An acrylic dome on the front of a pressure housing has to be held down on its seal, on an underwater robot. This part does that.

Datum: the housing's front face, z 0, outward positive.
- Dome: 90 across, with a rim 100 across and 6 thick lying on the datum face.
- Housing: 114 across, with six M3 threads evenly spaced on 106. The seal is an O-ring, 92 inside and 2 thick, in a groove 1.55 deep in the front face, under the dome's rim.
- This part lies in a cradle with a 114.6 bore, 10 thick, whose front face is at z 10. A flat clip lies across that face and this part, under the three lower screws.
- Outside pressure, up to 30 bar, seats the dome by itself. Inside pressure can reach 0.3 bar before a valve opens.
- The camera behind looks 45 degrees up and down.
- Fresh and salt water. Yearly need: 40.

Deep water pushes the dome onto its seat, so this ring works only near the surface. At 0.3 bar inside, the push is about 0.03 × π × 47² = 210 N, or 35 N per screw. That is light work for 6061-T6, turned from thick tube, drilled, and black anodised against salt water.

The ring is 10 thick, which brings its front level with the cradle, so the flat clip lies on both. A recess 100.3 across and 6.1 deep, +0/−0.05, takes the rim, which the dome's designer is asked to hold to 6 ± 0.05. In a recess only as deep as the rim is thick, a rim 0.05 over size would keep the metal faces apart, and the screws would squeeze the acrylic. Here even the thickest rim, 6.05, fits the shallowest recess, so the screws close metal on metal, and under the thinnest rim, 5.95, the O-ring is still squeezed by 2 − 1.55 − 0.15 = 0.30. The 3.9 mm left in front overlaps the rim by 4.5 all round.

The 91 opening clears the dome by half a millimetre, and its front edge is chamfered by 1. The outside is 114, like the housing. Between recess and screw holes only 1.15 mm remains; the screws load the ring along their axis, so that web carries little.

The part in OpenSCAD (millimetres):

```openscad
// Dome ring.

$fn = 192;

CLEAR_3 = 3.4;
MAIN_OD = 114;
MAIN_PCD = 106;
CAP_T = 10;
BREAK = 0.5;
CAP_SCREW_ANGLES = [30, 90, 150];
CLIP_SCREW_ANGLES = [210, 270, 330];
DOME_RIM_D = 100;
DOME_RIM_T = 6;
RING_BORE = 91;
eps = 0.01;

RING_SEAT_D = DOME_RIM_D + 0.3;
RING_SEAT_H = DOME_RIM_T + 0.1;  // +0/-0.05: the screws close metal on metal, not on the acrylic

r = MAIN_OD / 2;
seat = RING_SEAT_D / 2;
bore = RING_BORE / 2;

module cap_holes(angles = concat(CAP_SCREW_ANGLES, CLIP_SCREW_ANGLES)) {
    for (a = angles)
        rotate([0, 0, a])
            translate([MAIN_PCD / 2, 0, -eps])
                cylinder(d = CLEAR_3, h = CAP_T + 2 * eps);
}

module ring() {
    difference() {
        rotate_extrude()
            polygon([
                [seat, 0],
                [r - BREAK, 0],
                [r, BREAK],
                [r, CAP_T - BREAK],
                [r - BREAK, CAP_T],
                [bore + 1, CAP_T],
                [bore, CAP_T - 1],
                [bore, RING_SEAT_H],
                [seat, RING_SEAT_H]
            ]);
        cap_holes();
    }
}

ring();
```
